If a robot's software fails, its turning head must be stopped before the cables inside wind up. This is the fixed half of that stop.

Datum: turning axis, base's top face z = 0, stop centred at the rear.
- A lug under the head, 8° wide, from radius 72 outward, sweeps 1 mm above the base.
- First contact 171° from mid-range on either side. Contact is through a rubber pad, 2° thick, moulded onto each side of your part; it must not tear off.
- Torque at the stop: up to 497 N m through the reducer. On top comes the blow of the arm itself, which turns at up to 455°/s with 8 kg at 727 mm.
- Free room above the base: outside radius 71, and inside 80.5 up to z = 5, narrowing to 76 at z = 12.
- The aluminium base has a solid pad here, radius 57.5 to 86, ±24°, 23 mm thick. It may be machined.
- 3,000 a year.

Contact at 171° with a lug of ±4° leaves ±5° for the stop. Less 2° of rubber on each side, the tooth is 6° wide. It stands between radius 71.5 and 79, so 497 N m becomes 497 / 0.075 = 6.6 kN.

The tooth is 10 mm high. With the force 5.5 mm up, its root of 7.9 × 7.5 mm bends with 6,600 × 5.5 / 78 = 470 MPa. That rules out aluminium and mild steel, so I mill it from 450 HB wear plate. The tooth's outer top edge is bevelled to follow the narrowing room.

Screws alone should not take the blow. A foot of 19 × 44 × 8 mm sits in a milled pocket, whose end wall bears 6,600 / (19 × 8) = 43 MPa. Two M5 screws hold it down, their heads sunk flush under the passing lug. A 3 mm cross hole lets the rubber join both pads through the tooth.

These sums cover the 497 N m, but not the arm's blow at full speed. At 455°/s the 8 kg move at 5.8 m/s and carry 8 × 5.8² / 2 = 135 J. To stop them alone within the pad's 2°, or 0.035 rad, takes 135 / 0.035 = 3,900 N m, eight times the 497. For the arm's own moving links I reckon as much again, 270 J in all. No steel tooth 6° wide bears that.

So I ask the controller's designer for a monitor of the head's angle and speed, separate from the motion software, which cuts the drive and brakes the head early enough that it meets the stop at 20°/s or less. With 497 N m of braking, the most that comes through the reducer, this takes 270 / 497 = 0.54 rad or 31° from full speed, plus what the head turns while the monitor reacts. A weaker brake needs more in proportion. The speed that the monitor allows therefore falls toward the stop.

The stop is drawn for what is left, 270 × (20 / 455)² = 0.5 J. Taken up in half the pad's thickness, that is about 30 N m on average. The rubber pushes back harder as it is squeezed, so the peak is about twice that, 60 N m, or 12% on top of the 497. The tooth's root then bends with about 530 MPa, and this steel yields at about 1,200. Without the monitor, a runaway at full speed breaks the tooth, so the robot must not run without it.

The model, in CadQuery:

```python
"""Turn stop."""

import math
import cadquery as cq

SEAM = 0.5
CLEARANCE = {3: 3.4, 4: 4.5, 5: 5.5}

STOP_RADIUS = 70
STOP_FOOT = (19, 44, 8)
STOP_CORNER = 5
STOP_SCREWS, STOP_TOOTH, STOP_BEVEL = 28, (71.5, 3, 10), (5, 30)  # the tooth's inner radius, half angle and height; its bevel's height and angle
BUFFER_KEY = (3, 74.5, 6)


def stop_foot(play=0):
    """The foot of the J1 stop, under z = 0; with play, its pocket."""
    return (
        cq.Workplane("XY", origin=(STOP_RADIUS, 0, -STOP_FOOT[2]))
        .box(STOP_FOOT[0] + play, STOP_FOOT[1] + play, STOP_FOOT[2], centered=(True, True, False))
        .edges("|Z")
        .fillet(STOP_CORNER)
    )


def stop_tooth(half):
    """About the J1 axis, with the base's top at z = 0. It is bevelled to clear the head's skirt."""
    (root, _, top), (high, angle), outer = STOP_TOOTH, STOP_BEVEL, STOP_RADIUS + STOP_FOOT[0] / 2 - SEAM
    return (
        cq.Workplane("XZ")
        .polyline([
            (root, 0),
            (outer, 0),
            (outer, top - high),
            (outer - high * math.tan(math.radians(angle)), top),
            (root, top),
        ])
        .close()
        .revolve(2 * half, (0, 0, 0), (0, 1, 0))
        .rotate((0, 0, 0), (0, 0, 1), -half)
    )


result = (
    stop_foot()
    .union(stop_tooth(STOP_TOOTH[1]))
    # counterbores and screw holes
    .copyWorkplane(cq.Workplane("XY", origin=(STOP_RADIUS, 0, 0)))
    .pushPoints([(0, STOP_SCREWS / 2), (0, -STOP_SCREWS / 2)])
    .cboreHole(CLEARANCE[5], 9.5, 5)
    # key hole
    .cut(
        cq.Workplane("XZ", origin=(0, 5, 0))
        .moveTo(*BUFFER_KEY[1:])
        .circle(BUFFER_KEY[0] / 2)
        .extrude(10)
    )
)
```
